Along a robot's arm, a sleeved cable bundle is held down on flat brackets at five places. The bundle measures 26 mm across when lightly squeezed. Each bracket has two M6 threads, 56 mm apart, 28 mm either side of the bundle's middle. The part must hold the bundle against pulls of up to 50 N as the joints move, millions of times, without cutting into the sleeve. It has to go on over a bundle that already lies in place, and be removed for service with a hexagon key from above. Oil mist is present. With five to a robot, 6,000 are needed a year.

A strap with two feet goes over a bundle already in place and needs only two screws. I make it from 1.5 mm DC01, 20 mm wide. The blanks are laser-cut, and at 6,000 a year it pays to form them in a simple press tool, which makes all the bends in one stroke. Powder coating follows.

The arch is 26 mm wide and 26 mm high inside, with a half-round crown of 13 mm radius. It therefore touches the sleeve along a wide band. At both mouths of the arch, square laser-cut edges would chafe through the sleeve as the bundle moves. So the blank's whole outline is rounded to 0.5 mm on both faces, by brushing or tumbling, before it is bent and coated. The legs run straight for 10 mm and turn out into the feet with a 1.5 mm inside radius.

The 6.6 mm holes stand 28 mm from the middle. An M6 head, 10 mm across, then sits 7 mm clear of the bend, and a key goes straight down beside the arch. The blank's corners have a 2 mm radius.

The part in build123d (millimetres):

```python
"""Saddle."""

import math
from collections import namedtuple
from build123d import *

CLEAR = {3: 3.4, 4: 4.5, 5: 5.5, 6: 6.6, 8: 9, 10: 11, 12: 13.5, 16: 17.5}


def polar(radius, angle, centre=(0, 0)):
    return centre[0] + radius * math.cos(math.radians(angle)), centre[1] + radius * math.sin(math.radians(angle))


def spaced(count, first=0):
    return [first + 360 * k / count for k in range(count)]


def outline(points, radius=0):
    """A face with rounded corners; a third number on a point is that corner's own radius."""
    with BuildSketch() as sketch:
        with BuildLine():
            Polyline(*[p[:2] for p in points], close=True)
        make_face()
        for p in points:
            if r := p[2] if len(p) > 2 else radius:
                fillet(sketch.vertices().sort_by_distance((*p[:2], 0))[0], r)
    return sketch.face()


def corners(u0, u1, v0, v1):
    return [(u0, v0), (u1, v0), (u1, v1), (u0, v1)]


Reducer = namedtuple("Reducer", "spigot flange body output bore case_screws output_screws ratio")
ROLL_GEAR = Reducer((108, -11), (142, 12), (116, 48), (96, 46), 42, (130, spaced(12, 15)), {8: (48, spaced(10, 18))}, 59)
BOTTOM_RECESS, BOTTOM_SCREWS = (324, 10), (302, spaced(6, 30))
PANEL_SCREWS = [*[(y, z) for y in (-123, 123) for z in (22, 112, 202)], *[(y, z) for y in (-53, 53) for z in (20, 204)]]
SADDLE_PITCH = 56
HEAD_DOME = 328
GUARD_SCREWS, TRAY_SCREWS = [(122, 74), (150, 74)], [(58, 148), (102, 138)]
ARM_BOSS_X = 45
SIDE_Y = -132
SERVICE_SCREWS = [(x, z) for x in (-163, -117) for z in (152, 260)]
SHELF_SCREWS = [(-164, 287), (-133, 287)]
CROSSING_SCREWS = [(-140, 170), (-168, 198)]
RETAINER_SCREWS = (42, spaced(3, 60))
PLATE_BOSS_D = 52
DRUM_SCREWS = ROLL_GEAR.output_screws[8]
POINTER = (32, 38)
POINTER_HOLES = [(-10, -13), (10, -13)]
Sheet = namedtuple("Sheet", "t edge holes tapped windows bends", defaults=((), (), (), ()))
SHEET_T, STRAP_T, PANEL_T = 3, 1.5, 5
PRESS_NUT = {5: (6.4, 8.7, 2), 6: (8.7, 11, 4)}  # self-clinching: hole, body, height
BUNDLE = 26
LINER_D = 38


def k_factor(t, radius):
    return 0.38 if radius <= t else 0.43 if radius <= 3 * t else 0.5


def allowance(t, angle, radius):
    return math.radians(abs(angle)) * (radius + k_factor(t, radius) * t)


def upstand(height):
    """Where a height on a bracket's flange lies in the flat; the flange's outer face stands at u = 0."""
    return height - 4 * SHEET_T + allowance(SHEET_T, 90, SHEET_T)


def saddle_holes(u, v, along_u):
    return [(u + side * along_u, v + side * (not along_u), PRESS_NUT[6][0]) for side in (-SADDLE_PITCH / 2, SADDLE_PITCH / 2)]


def strap(span, height, width, pitch, screw, crown):
    """A strap over something span wide and height high, with two feet. crown: the inside radius at its top."""
    t = STRAP_T
    start, foot = -span / 2 - 2 * t, (pitch - span) / 2 - 2 * t + 1.3 * screw
    top = [(-180, crown, height - crown - 2 * t)] if 2 * crown == span else [(-90, crown, span - 2 * crown), (-90, crown, height - crown - 2 * t)]
    bends, u = [], start
    for angle, radius, straight in [(90, t, height - crown - 2 * t), *top, (90, t, foot)]:
        bends.append((u, angle, radius))
        u += allowance(t, angle, radius) + straight
    return Sheet(t, [(*p, 2) for p in corners(start - foot, u, -width / 2, width / 2)],
                 [(start - foot + 1.3 * screw, 0, CLEAR[screw]), (u - 1.3 * screw, 0, CLEAR[screw])], bends=bends)


def rounded(points, radius):
    return [p if len(p) > 2 else (*p, radius) for p in points]


FLANGE_UP = [(-2 * SHEET_T, 90, SHEET_T)]
CABINET_SOCKETS, SOCKET_HOLES, SOCKET_CUT = {"power": (-84, 148), "signal": (-22, 148)}, (32, 103), (35, 82)  # size 16B
BASE_SERVICES = {"user": (-92, 58), "air 1": (-52, 46), "air 2": (-52, 76)}
EARTH_SCREW = (40, 54)
ARM_SERVICES, SERVICE_X, SERVICE_OUT = {"user": 241, "air 1": 192, "air 2": 158}, -83, 36
SERVICE_D = {"user": 25, "air 1": 16, "air 2": 16}
HATCH_AT, HATCH_SCREWS = (60, 138), corners(-46, 46, -48, 48)
BOARD_V = 21
BOARD_HOLES = corners(-31, 31, -14, 14)
BATTERY, BATTERY_V, BATTERY_PITCH = (50, 29, 15), -22, 68
SHELF_Z, SHELF_CLAMP = 350, (-38, -72)
GUARD_SHEET_SCREWS, GUARD_BEND_Z = [(-161, 134), (-132, 134)], 28
GUARD_JOGGLE = [(-123, 45, SHEET_T), (-108, -45, SHEET_T)]
HEAD_GUARD_Y, HEAD_CLAMP, TRAY_CLAMP = 43, (190, 462), (88, 292)
ARM_CLAMP_OFF = 90  # from a clamp plate's screws to its saddle
CROSSING_CLAMP = (138, 48)  # out from the casing, and along the bracket
MARK = (22, 14, 1.5)
SHEETS = {
    "connector_plate": Sheet(PANEL_T, rounded(corners(-133, 133, 11, 213), 6),
                             [*[(*p, CLEAR[6]) for p in PANEL_SCREWS], *[(*p, SERVICE_D[n] + 0.4) for n, p in BASE_SERVICES.items()]],
                             [*[(y + a * SOCKET_HOLES[0] / 2, z + b * SOCKET_HOLES[1] / 2, 4) for y, z in CABINET_SOCKETS.values() for a, b in corners(-1, 1, -1, 1)],
                              *[(HATCH_AT[0] + u, HATCH_AT[1] + v, 4) for u, v in HATCH_SCREWS], (*EARTH_SCREW, 5)],
                             [*[rounded(corners(y - SOCKET_CUT[0] / 2, y + SOCKET_CUT[0] / 2, z - SOCKET_CUT[1] / 2, z + SOCKET_CUT[1] / 2), 2) for y, z in CABINET_SOCKETS.values()],
                              rounded(corners(HATCH_AT[0] - 41, HATCH_AT[0] + 41, HATCH_AT[1] - 42, HATCH_AT[1] + 42), 4)]),
    "battery_hatch": Sheet(PANEL_T, rounded(corners(-53, 53, -55, 55), 5), [(*p, CLEAR[4]) for p in HATCH_SCREWS],
                           [*[(u, v + BOARD_V, 3) for u, v in BOARD_HOLES], *[(side * BATTERY_PITCH / 2, BATTERY_V, 4) for side in (-1, 1)]]),
    "bottom_cover": Sheet(SHEET_T, BOTTOM_RECESS[0] - 3, [(*polar(BOTTOM_SCREWS[0] / 2, a), CLEAR[6]) for a in BOTTOM_SCREWS[1]]),
    "head_guard": Sheet(SHEET_T, rounded([(-44, 106), (-26, 106, 3), (-26, 70), (upstand(150), 70), (upstand(176), 96), (upstand(176), 214), (upstand(14), 214), (upstand(14), 164, 3), (-44, 164)], 8),
                        [(HEAD_GUARD_Y - y, x, CLEAR[8]) for x, y in GUARD_SCREWS] + saddle_holes(upstand(HEAD_CLAMP[1] - HEAD_DOME), HEAD_CLAMP[0], True), bends=FLANGE_UP),
    "head_tray": Sheet(4, rounded(corners(46, 130, 122, 334), 8), [(*p, CLEAR[8]) for p in TRAY_SCREWS] + saddle_holes(*TRAY_CLAMP, False)),
    "arm_clamp_plate": Sheet(4, rounded(corners(-84, 84, -22, 170), 12), [(x, 0, CLEAR[8]) for x in (-ARM_BOSS_X, ARM_BOSS_X)] + saddle_holes(0, ARM_CLAMP_OFF, True)),
    "crossing_bracket": Sheet(SHEET_T, rounded([(-42, -34), (upstand(60), -34), (upstand(100), 22), (upstand(180), 22), (upstand(180), 74), (upstand(60), 74), (upstand(16), 34, 3), (-42, 34)], 8),
                              [(-24, side * math.dist(*CROSSING_SCREWS) / 2, CLEAR[8]) for side in (-1, 1)]
                              + saddle_holes(upstand(CROSSING_CLAMP[0]), CROSSING_CLAMP[1], True), bends=FLANGE_UP),
    "service_plate": Sheet(SHEET_T, rounded(corners(-174 - SERVICE_X, upstand(58), 126, 271), 3),
                           [*[(x - SERVICE_X, z, CLEAR[8]) for x, z in SERVICE_SCREWS], *[(x - SERVICE_X, z, CLEAR[5]) for x, z in GUARD_SHEET_SCREWS],
                            *[(upstand(SERVICE_OUT), z, SERVICE_D[n] + 0.4) for n, z in ARM_SERVICES.items()]], bends=FLANGE_UP),
    "harness_shelf": Sheet(SHEET_T, rounded([(274 - SHELF_Z, -176), (upstand(108), -176), (upstand(108), -16), (upstand(12), -16), (upstand(12), -120, 2), (274 - SHELF_Z, -120)], 3),
                           [(z - SHELF_Z, x, CLEAR[8]) for x, z in SHELF_SCREWS] + saddle_holes(upstand(SHELF_CLAMP[1] - SIDE_Y + SHEET_T), SHELF_CLAMP[0], True), bends=FLANGE_UP),
    "elbow_guard": Sheet(SHEET_T, rounded([(-141, -171), (-GUARD_BEND_Z + 8, -171, 0), (60, -134), (60, -82), (-78, -82), (-78, -113), (-141, -113)], 3),
                         [(-z, x, PRESS_NUT[5][0]) for x, z in GUARD_SHEET_SCREWS], bends=[*GUARD_JOGGLE, (-GUARD_BEND_Z, -24, SHEET_T)]),
    "large_saddle": strap(LINER_D, LINER_D, 20, SADDLE_PITCH, 6, LINER_D / 2),
    "saddle": strap(BUNDLE, BUNDLE, 20, SADDLE_PITCH, 6, BUNDLE / 2),
    "battery_clip": strap(BATTERY[0], BATTERY[2], 14, BATTERY_PITCH, 4, STRAP_T),
    "drum_washer": Sheet(SHEET_T, 66, [(0, 0, 33), *[(*polar(DRUM_SCREWS[0] / 2, a), CLEAR[8]) for a in DRUM_SCREWS[1]]]),
    "bearing_retainer": Sheet(SHEET_T, PLATE_BOSS_D, [(0, 0, 28)], [(*polar(RETAINER_SCREWS[0] / 2, a), 4) for a in RETAINER_SCREWS[1]]),
    "roll_pointer": Sheet(MARK[2], rounded(corners(-POINTER[0] / 2, POINTER[0] / 2, -POINTER[1] / 2, POINTER[1] / 2), 2), [(*p, CLEAR[4]) for p in POINTER_HOLES]),
    "zero_mark": Sheet(MARK[2], rounded(corners(-MARK[0] / 2, MARK[0] / 2, -MARK[1] / 2, MARK[1] / 2), 1)),
}


def blank(spec, tapped=True):
    """The flat piece."""
    edge = outline(spec.edge) if isinstance(spec.edge, list) else Face(Wire.make_circle(spec.edge / 2))
    holes = [Wire.make_circle(d / 2, Plane((u, v, 0))) for u, v, d in [*spec.holes, *(spec.tapped if tapped else ())]]
    return Face(edge.outer_wire(), [*holes, *[outline(w).outer_wire() for w in spec.windows]])


EDGE_ROUND = 0.5  # on the blank's outline, both faces: the sleeve rubs on it at the arch's mouths
name = "saddle"

spec = SHEETS[name]
flat, place, done = Solid.extrude(blank(spec), (0, 0, spec.t)), Location(), -1000
flat = flat.fillet(EDGE_ROUND, [e for f in flat.faces().filter_by(Axis.Z) for e in f.outer_wire().edges()]).solid()
with BuildPart() as piece:
    for u, angle, radius in spec.bends:
        leg = flat & Solid.make_box(u - done, 2000, 100, Plane((done, -1000, -50)))
        hinge = Vector(u, 0, spec.t + radius if angle > 0 else -radius)
        add([place * leg, place * Solid.revolve(leg.faces().sort_by(Axis.X)[-1], abs(angle), Axis(hinge, (0, -angle, 0)))])
        done = u + allowance(spec.t, angle, radius)
        place = place * Pos(hinge) * Rot(0, -angle, 0) * Pos(-done, 0, -hinge.Z)
    add(place * (flat & Solid.make_box(2000, 2000, 100, Plane((done, -1000, -50)))))

result = piece.part
```
